- Holds a push solenoid behind a bulkhead, where it lifts the long end of a valve lever.
- Datum: the bulkhead's back face, midway between two M4 screws; x back, y sideways, z up, in mm. The screws are at y ±22, z 0, with their heads toward the back.
- Solenoid: upright at x 33.7, y 0. Its body is 30 in diameter and 45 long, below a neck threaded M10 x 0.75, 10 long. The neck's foot is at z 16.2.
- The lever rests on the plunger at z 33.
- The solenoid's height must be adjustable and then lockable, so that the valve shuts before the 3 mm stroke ends. The valve moves a third as far as the plunger.
- Reaction: 30 N downward on the solenoid.
- Indoors, dry side of the machine. Needed: 500 a year.

The solenoid's own fine thread can do the adjusting, so the bracket needs no slots. Its shelf is tapped M10 x 0.75: one turn moves the solenoid 0.75 mm and the valve 0.25 mm, and a nut on top locks it. At the nominal setting 1.5 mm stays free between body and shelf for screwing it further up.

The part is one steel strip, 58 mm wide and 2.28 mm thick, laser-cut and folded once. The upright leg goes under the two screws, through 4.5 mm holes that lie outside the 30 mm solenoid body, so a key can reach them. The sheet gives the neck three turns of thread, enough for 30 N.

The 30 N acts 32.6 mm from the middle of the upright leg. Across the screw holes the leg keeps 49 mm of width, so it sees 30 x 32.6/(49 x 2.28²/6) = 23 MPa; plain DC01 is ample. Zinc plating keeps it from rusting.

The model, in build123d:

```python
"""Solenoid bracket. The origin lies 62.28 mm in front of the brief's datum and 4 mm below it; the axes point the same way."""

from collections import namedtuple
from itertools import pairwise
from math import dist, radians, tan
from build123d import *

X, Y, Z = Vector(1, 0, 0), Vector(0, 1, 0), Vector(0, 0, 1)
CUT = Mode.SUBTRACT
SIDES = LEFT, RIGHT = 1, -1


def facing(way, *points):
    """Places at these points, with z pointing that way."""
    return [Plane(point, z_dir=way).location for point in points]


def on(frame, places):
    return [frame * place for place in places]


def span(size, middle=0):
    return middle - size / 2, middle + size / 2


def grid(dx, dy, z=0, x=0):
    return [Pos(u, v, z) for u in span(dx, x) for v in span(dy)]


SKIN, LINER, BACK, FRAME, HEAT_PLATE, HEAVY = 1.21, 1.52, 1.9, 2.28, 3.04, 4.76
FACED, FILM, WASHER = HEAVY - 0.4, 0.38, 1  # a flange milled square after folding; the heat plate's facing
OVEN_WALL = 3
CABINET = Location()
WIDTH = 740
DEPTH = 380
SKIRT = 60
GAP = 3
HALF = WIDTH / 2
INSIDE_BACK = DEPTH - SKIN - BACK
BAY_Y = (-302, 165)
WELL_LEFT = 34
BULKHEAD = 140
BEHIND = BULKHEAD + FRAME
STAY_X, STAY_Y, WELL_LEG = -122, span(670), Pos(-90, -134, SKIRT)
HINGE_Z, HINGE_IN, LEAF = (440, 718), 14.5, GAP / 2 + SKIN
HINGES = [Pos(-GAP / 2, s * HALF, z) * Rot(90 - 90 * s, 0, 0) for s in SIDES for z in HINGE_Z]
KEY_Z = 151
PANEL_BOARD = Plane((STAY_X + 1.6, 252.5, KEY_Z), -Y, -X).location
PANEL_BOARD_HOLES = grid(67, 38)
SCREW_Z = 30
AXIS_HEIGHT = 52.5
MOTOR_HOLES = 31
CARRIAGE, CARRIAGE_HOLES, STOP_PIN, GUIDE_TOP = 44, 34, 70, HEAVY + 14
RAIL_PITCH = 40
HOLDER = 15
STATIONS, SPARE = 92, 2  # the tray's axes run on past its working places, which are taught
HEADROOM = 0.3
Drive = namedtuple("Drive", "name frame travel start lead")
DRIVES = REACH, CROSS, LIFT, PUMP = (
    Drive("Reach", Pos(98, -122, SKIRT), 186 + 2 * SPARE, 186 + SPARE, 8),
    Drive("Cross", Plane((321, -205, SKIRT + AXIS_HEIGHT), Y, Z).location, STATIONS + 2 * SPARE, SPARE, 8),
    Drive("Lift", Plane((321 + SCREW_Z, -168, SKIRT + 2 * AXIS_HEIGHT + FACED + STOP_PIN + 37), -Z, -X).location, 37, HEADROOM, 2),
    Drive("Pump", Plane((BULKHEAD, 61, 541), -Z, -X).location, 8, 0, 2))
CARRIAGES = [d.frame * Pos(STOP_PIN / 2 + d.start, 0) for d in DRIVES]
MOTORS = [d.frame * Plane((-FACED, 0, SCREW_Z), Y, X).location for d in DRIVES]
LEAD_NUTS = [c * Plane((CARRIAGE / 2, 0, SCREW_Z), Y, X).location for c in CARRIAGES]
SENSOR_X, SENSOR_Y = 30, -25.5
HOME_SENSORS = [d.frame * (Pos(d.travel + STOP_PIN - SENSOR_X, SENSOR_Y, HEAVY) * Rot(0, 0, 180) if d is LIFT else Pos(SENSOR_X, SENSOR_Y, HEAVY)) for d in DRIVES]
ARRAY_X = 80
TRAY, TRAY_FLOOR = Pos(ARRAY_X, -168, 275), 3
STACK_X = 83
BLOCK, LOWER, BLOCK_DEPTH = Pos(ARRAY_X, PUMP.frame.position.Y, 455), Pos(ARRAY_X, 84, 322), 32
ARRAY_Z = -21
GLAND = 2.5
MOUNTING_PINS = on(BLOCK, facing(-X, (16, 19, -27), (16, -19, -9)))
LOWER_HEIGHT = 24
SOLENOID_X = 96
BOTTLE = Pos(55, 146, 284) * Rot(20, 0, 0)
PUMP_COVER, KNOB_SHELF = Pos(BULKHEAD, 73, 456), Pos(86, 13, 352)
OVEN_FLOOR = 104
OVEN_HINGES = [Pos(56, -276, 711), Pos(56, -276, 374) * Rot(180, 0, 0)]
HEAT_FACE = OVEN_FLOOR - HEAT_PLATE
PELTIER = Plane((OVEN_FLOOR, -172, 600), Y, X).location
SPACER = 28
SINK_HEIGHT = 36
BLOWERS = [Plane((HEAT_FACE, y, z), Y, -X).location for y, z in ((-75, 675), (-222, 392))]
HEADER = TRAY * Pos(0, STATIONS / 2, 60)
STRIPPER_RODS = [Pos(15, y) for y in span(61)]
STRIPPER_Z = (-13.5, -7.5)
CELL = Pos(ARRAY_X, -46, BLOCK.position.Z + ARRAY_Z)
BASE_THICKNESS = 12.7
BEAM_Z = 65
LASER_Z = 105
BEAM_X = 125
POST = 12.7
TOWER_X, TOWER_WIDTH = (BEHIND + BASE_THICKNESS - ARRAY_X, 141), 32
MIRRORS = [Plane(at, looks, out).location for at, looks, out in (
    ((0, 0, BEAM_Z), X, Z), ((0, 0, -BEAM_Z), X, -Z), ((BEAM_X, 0, LASER_Z), Y, Z), ((BEAM_X, 0, -BEAM_Z), -X, -Z))]
DIFFRACTION = 20
CAMERA_SIZE = 50
LASER_FEET = (80, 330)
CAMERA = Pos(TOWER_X[1], 0) * Rot(0, 0, -DIFFRACTION)
SHIELD_Y = (26, 50)
LENS_SLIDES = [Pos(0, 0, s * 48.5) for s in SIDES]
LENS_SCREW = Plane((-5, 9, 0), z_dir=-X).location
CONTROLLER = Plane((BULKHEAD + 10, 225, 725), Y, X).location
CONTROLLER_HOLES = grid(210, 120) + grid(70, 120)
MAINS_WALL, MAINS_ROOF, SUPPLY_X, SUPPLY_RAIL = WELL_LEFT - 0.5, 256, 262, 12.7  # all mains parts stand off the floor, in a compartment of their own
SUPPLIES = {"Laser supply": (Pos(SUPPLY_X, 255, SKIRT + SUPPLY_RAIL), (160, 150, 110)), "Power supply": (Pos(SUPPLY_X, 105, SKIRT + SUPPLY_RAIL), (160, 100, 50))}
NETWORK = Plane((INSIDE_BACK - 0.5, -290, SKIRT + 30), Y, X).location
UNITS = {"Computer": (Pos(NETWORK.position.X - 35, NETWORK.position.Y, SKIRT) * Rot(0, 0, 90), (90, 70, 45)),
         "HV supply": (Plane((BEHIND, -295, 485), Z, X).location, (120, 70, 35)), "Mains relay": (Plane((BEHIND, 180, 215), Y, X).location, (50, 34, 48))}
INLET, BREAKER = (Plane((DEPTH - SKIN, y, 230), Y, X).location for y in (300, 230))
EXHAUST = Plane((INSIDE_BACK, 160, CELL.position.Z + LASER_Z), Y, -X).location
SUPPLY_FAN = Plane((INSIDE_BACK, 265, 140), Y, -X).location
FAN_HOLES = 105
GUARD = 1.6
EARTHS, BONDS = (Pos(345, 342, SKIRT), Pos(300, 44.5, SKIRT)), 8  # for the inlet alone, and for the bonding leads


def rail_holes(drive):
    length = drive.travel + STOP_PIN
    return on(Pos(length / 2, 0, HEAVY + 4), GridLocations(RAIL_PITCH, 0, (length + 15) // RAIL_PITCH, 1).local_locations)


CAP, BUTTON, SUNK, SET, HEX, TAPPING = "ISO4762 M", "ISO7380 M", "ISO10642 M", "ISO4026 M", "ISO4017 M", "TAPPING "
SCREWS = {  # kind, diameter, length, and the places under the heads; those of the axes, fans and optics get thread locker
    "Frame screw": (BUTTON, 4, 10, [Pos(20, s * y, SKIRT + HEAVY) for s in SIDES for y in (332, 347)]),
    "Bulkhead screw": (BUTTON, 4, 8, [Pos(158, y, SKIRT + FRAME) for y in (-322, 60, 190, 320)]),
    "Back screw": (BUTTON, 4, 8, facing(X, *[(DEPTH - SKIN, y, 42) for y in (-220, 0, 220)])),
    "Stay screw": (BUTTON, 4, 10, [Pos(STAY_X + x, y, SKIRT + HEAVY) for y in STAY_Y for x in (18, 38)]),
    "Leg screw": (BUTTON, 4, 8, [WELL_LEG * Pos(16, y, FRAME) for y in span(22)]),
    "Partition screw": (BUTTON, 4, 8, [Pos(x, MAINS_WALL - 16, SKIRT + FRAME) for x in (190, 340)]),
    "Roof screw": (BUTTON, 4, 8, facing(X, *[(BEHIND + FRAME, y, MAINS_ROOF + 15) for y in (215, 320)])),
    "Side screw": (BUTTON, 4, 6, facing(-X, *[(0, y, z) for y in span(712) for z in (327, 760)])),
    "Top screw": (BUTTON, 4, 6, facing(-X, *[(0, y, 789) for y in span(486)])),
    "Rear screw": (BUTTON, 4, 6, facing(X, *[(DEPTH, s * y, z) for s in SIDES for y, z in ((356, 120), (356, 720), (243, 789))])),
    "Cover screw": (BUTTON, 4, 6, facing(-X, *[(0, y, z) for y in span(670) for z in (327, 760)])),
    "Cover foot screw": (BUTTON, 4, 6, facing(-X, *[(BULKHEAD - SKIN, y, z) for y in (BAY_Y[0] - 13, BAY_Y[1] + 13) for z in (300, 645)])),
    "Well screw": (BUTTON, 4, 6, facing(-X, *[(BULKHEAD - LINER, y, 242) for y in (-318, 70, 280)])),
    "Panel screw": (TAPPING, 4.2, 16, facing(X, *[(STAY_X + HEAVY, y, z) for y in STAY_Y for z in (100, 190)])),
    "Panel board screw": (TAPPING, 2.9, 9.5, on(PANEL_BOARD * Rot(180, 0, 0), PANEL_BOARD_HOLES)),
    "Jamb screw": (SUNK, 4, 8, [p for h in HINGES for p in on(h, facing(-X, *[(0.2, -HINGE_IN, z) for z in span(46)]))]),
    "Leaf screw": (SUNK, 4, 12, [p for h in HINGES for p in on(h, facing(X, *[(-0.2, -HINGE_IN, z) for z in span(46)]))]),
    "Hinge block screw": (TAPPING, 4.2, 25, [p for h in HINGES for p in on(h, facing(X, *[(-LEAF - 6, y, z) for y in span(16, -20.5) for z in span(84)]))]),
    "Rail screw": (CAP, 4, 8, [p for d in DRIVES for p in on(d.frame, rail_holes(d))]),
    "Carriage screw": (CAP, 3, 8, [p for c in CARRIAGES for p in on(c, grid(15, 28, GUIDE_TOP + 4.5))]),
    "Nut screw": (CAP, 3, 8, [n * Pos(x, 0, 3.5) for n in LEAD_NUTS for x in span(16)]),
    "Motor screw": (HEX, 3, 8, [p for m in MOTORS for p in on(m, grid(MOTOR_HOLES, MOTOR_HOLES, FACED))]),
    "Sensor screw": (CAP, 3, 10, [s * Pos(0, 0, 6) for s in HOME_SENSORS]),
    "Reach bed screw": (BUTTON, 4, 10, on(REACH.frame, grid(220, CARRIAGE_HOLES, HEAVY, 130))),
    "Cross bed screw": (BUTTON, 4, 12, on(CARRIAGES[0], grid(CARRIAGE_HOLES, CARRIAGE_HOLES, AXIS_HEIGHT + HEAVY))),
    "Lift bed screw": (BUTTON, 4, 12, on(CARRIAGES[1], grid(CARRIAGE_HOLES, CARRIAGE_HOLES, AXIS_HEIGHT + FACED))),
    "Pump bed screw": (BUTTON, 4, 16, on(PUMP.frame, grid(62, CARRIAGE_HOLES, HEAVY, 39))),
    "Arm screw": (BUTTON, 4, 12, on(CARRIAGES[2], grid(CARRIAGE_HOLES, CARRIAGE_HOLES, AXIS_HEIGHT + FACED + WASHER))),
    "Holder screw": (BUTTON, 4, 20, on(CARRIAGES[3], grid(CARRIAGE_HOLES, CARRIAGE_HOLES, AXIS_HEIGHT + HOLDER))),
    "Tray screw": (BUTTON, 4, 8, on(TRAY, grid(64, 36, TRAY_FLOOR, STACK_X))),
    "Gland screw": (CAP, 4, 16, on(BLOCK, grid(17, 17, GLAND))),
    "Pump block screw": (CAP, 4, 40, [p * Pos(0, 0, BLOCK_DEPTH + WASHER) for p in MOUNTING_PINS]),
    "Lower block screw": (CAP, 4, 40, on(LOWER, facing(-X, *[(-BLOCK_DEPTH / 2 - WASHER, y, 6) for y in span(39)]))),
    "Valve mount screw": (BUTTON, 4, 12, on(LOWER, facing(X, *[(BEHIND + FRAME - ARRAY_X, y, 4) for y in span(44)]))),
    "Bottle holder screw": (BUTTON, 4, 12, on(BOTTLE, facing(X, *[(BEHIND - BOTTLE.position.X, y, 5) for y in span(16)]))),
    "Pump cover screw": (BUTTON, 4, 12, on(PUMP_COVER, facing(-X, *[(-2.5, y, z) for y in span(114) for z in (12, 122)]))),
    "Shelf screw": (BUTTON, 4, 8, on(KNOB_SHELF, facing(-X, *[(54 - FRAME, y, -16) for y in span(24)]))),
    "Oven screw": (BUTTON, 4, 8, facing(-X, *[(BULKHEAD - OVEN_WALL, y, z) for y, z in ((-40, 768), (-250, 768), (-293, 400), (6, 660))])),
    "Oven hinge screw": (BUTTON, 4, 10, [p for h in OVEN_HINGES for p in on(h, facing(X, (19, 0, 10), (19, 0, 26)))]),
    "Heat plate screw": (TAPPING, 4.2, 13, facing(-X, *[(HEAT_FACE, y, z) for y, z in ((-105, 480), (-235, 480), (-170, 712))])),
    "Spacer screw": (BUTTON, 4, 10, [PELTIER * Rot(180, 0, 0) * Pos(x, 0, HEAT_PLATE - FILM) for x in span(24)]),
    "Sink screw": (CAP, 4, 40, on(PELTIER * Rot(180, 0, 0), grid(56, 48, HEAT_PLATE - FILM))),
    "Sink fan screw": (CAP, 4, 35, on(PELTIER, grid(71.5, 71.5, SPACER + 4 + SINK_HEIGHT + 25))),
    "Blower screw": (CAP, 3, 20, [b * Pos(x, 0, z) for b, z in zip(BLOWERS, (17, 15)) for x in span(40)]),
    "Seat screw": (BUTTON, 4, 12, on(HEADER, facing(X, (27, -13, 12), (27, 13, 12)))),
    "Stripper screw": (CAP, 3, 8, [HEADER * at * Pos(0, 0, STRIPPER_Z[0] + 3.2) * Rot(180, 0, 0) for at in STRIPPER_RODS]),
    "Base screw": (BUTTON, 4, 10, facing(-X, *[(BULKHEAD, y, z) for y in (205, 325) for z in (395, 590)])),
    "Tower screw": (CAP, 4, 16, on(CELL, facing(-X, *[(TOWER_X[0] - 8, y, z) for y in span(18) for z in (-35, 95)]))),
    "Detector screw": (CAP, 4, 30, on(CELL, facing(X, *[(TOWER_X[0], y, z) for y in span(42) for z in span(90)]))),
    "Laser screw": (BUTTON, 4, 12, on(CELL, facing(X, *[(TOWER_X[0] + 4, y, z) for y in LASER_FEET for z in span(146, LASER_Z)]))),
    "Shutter screw": (CAP, 4, 16, on(CELL, facing(Y, *[(100, TOWER_WIDTH / 2 + 10, z) for z in span(20, LASER_Z)]))),
    "Bracket screw": (BUTTON, 4, 10, on(CELL, facing(-Y, *[(90, -TOWER_WIDTH / 2 - FRAME, z) for z in span(34)]))),
    "Camera screw": (BUTTON, 4, 8, on(CELL * CAMERA, facing(-Y, *[(x, -CAMERA_SIZE / 2 - FRAME, 0) for x in (60, 95)]))),
    "Optics set screw": (SET, 4, 8, on(CELL, facing(Y, (36, 23, 0)) + [facing(way, (m * Pos(0, 0, 13)).position + way * (POST / 2 + 8))[0] for m, way in zip(MIRRORS, (Y, Y, -Y, -Y))])),
    "Lens screw": (CAP, 3, 20, [CELL * at * LENS_SCREW for at in LENS_SLIDES]),
    "Slide set screw": (SET, 4, 8, [p for at in LENS_SLIDES for p in on(CELL * at, facing(Y, (-2, 23, 0)))]),
    "Shield screw": (CAP, 3, 30, on(CELL, facing(Y, *[(7.5, SHIELD_Y[1] - 3.5, z) for z in span(10)]))),
    "Controller screw": (CAP, 3, 8, on(CONTROLLER * Pos(0, 0, 1.6), CONTROLLER_HOLES)),
    "Supply screw": (BUTTON, 4, 20, [at * Pos(x, 0, 2) for at, size in SUPPLIES.values() for x in span(size[0] + 12)]),
    "Unit screw": (BUTTON, 4, 8, [at * Pos(x, 0, 2) for at, size in UNITS.values() for x in span(size[0] + 12)]),
    "Mains screw": (CAP, 3, 10, [at * Pos(x, 0, 3) for at in (INLET, BREAKER) for x in span(42)]),
    "Exhaust screw": (CAP, 4, 50, on(EXHAUST * Rot(180, 0, 0), grid(FAN_HOLES, FAN_HOLES, BACK + GUARD))),
    "Supply fan screw": (BUTTON, 4, 35, on(SUPPLY_FAN * Rot(180, 0, 0), grid(FAN_HOLES, FAN_HOLES, BACK))),
    "Earth screw": (BUTTON, 4, 6, [EARTHS[0] * Pos(0, 0, 1.5)]),
    "Bonding screw": (BUTTON, 4, 16, [EARTHS[1] * Pos(0, 0, 0.5 + BONDS)]),
}


def outline(points, grow=0):
    """A closed sketch; a third number rounds that corner."""
    with BuildSketch() as sketch:
        Polygon(*[p[:2] for p in points], align=None)
        for radius in {r for p in points for r in p[2:] if r}:
            fillet([v for v in sketch.vertices() for p in points if p[2:] == (radius,) and dist(p[:2], (v.X, v.Y)) < 1e-4], radius)
        if grow:
            offset(amount=grow, kind=Kind.INTERSECTION)
    return sketch.face()


def prism(axis, points, start, end, mode=Mode.ADD, taper=0, grow=0, radii=(0, 0)):
    """Extrudes an outline along x (y, z), y (x, z) or z (x, y); it narrows by the taper on the way, and the radii round its start and its end."""
    plane, way = {"x": (Plane.YZ, X), "y": (Plane.XZ, Y), "z": (Plane.XY, Z)}[axis]
    way, face = way * (1 if end > start else -1), Pos(way * start) * (plane * outline(points, grow))
    body = Solid.extrude(face, way * abs(end - start))
    if taper:
        body = body.draft(body.faces().sort_by(Axis((0, 0, 0), way))[1:-1], Plane(face.center(), z_dir=way), taper)
    for k, radius in zip((0, -1), radii):
        if radius:
            body = body.fillet(radius, body.faces().sort_by(Axis((0, 0, 0), way))[k].edges())
    add(body, mode=mode)


def rounds(places, d, zs, mode=Mode.ADD, taper=0):
    """A cylinder between two heights at each place; with a taper, d is its size at the top."""
    height = abs(zs[1] - zs[0])
    with Locations(*[p * Pos(0, 0, sum(zs) / 2) for p in places]):
        if taper:
            Cone(d / 2 + height * tan(radians(taper)), d / 2, height, mode=mode)
        else:
            Cylinder(d / 2, height, mode=mode)


def holes(places, d, depth):
    rounds(places, d, (-depth, 0), CUT)


def folded(axis, path, start, end, t, radius=0):
    """A bent sheet whose metal lies to the left of the path."""
    points, radius, near, far = [Vector(p) for p in path], radius or t, [], []
    left = [Z.cross(b - a).normalized() for a, b in pairwise(points)]
    for p, m, n in zip(points, [left[0], *left], [*left, left[-1]]):
        q, turn = p + (m + n) * t / (1 + m.dot(n)), round(m.cross(n).Z, 6)
        near.append((p.X, p.Y, turn and radius + t * (turn > 0)))
        far.append((q.X, q.Y, turn and radius + t * (turn < 0)))
    prism(axis, near + far[::-1], start, end)


def seats(name, frame=CABINET):
    return on(frame.inverse(), SCREWS[name][3])


def drilled(*names, frame=CABINET):
    """Clearance holes for these screws."""
    for name in names:
        _, d, length, _ = SCREWS[name]
        holes(seats(name, frame), 4.5 if d > 3 else 3.4, length + 1)


with BuildPart() as p:
    folded("y", [(SOLENOID_X + 16, LOWER_HEIGHT), (BEHIND - ARRAY_X, LOWER_HEIGHT), (BEHIND - ARRAY_X, -4)], *span(58), FRAME)
    holes([Pos(SOLENOID_X, 0, LOWER_HEIGHT)], 10, FRAME)  # M10 x 0.75
    drilled("Valve mount screw", frame=LOWER)

result = p.part
```
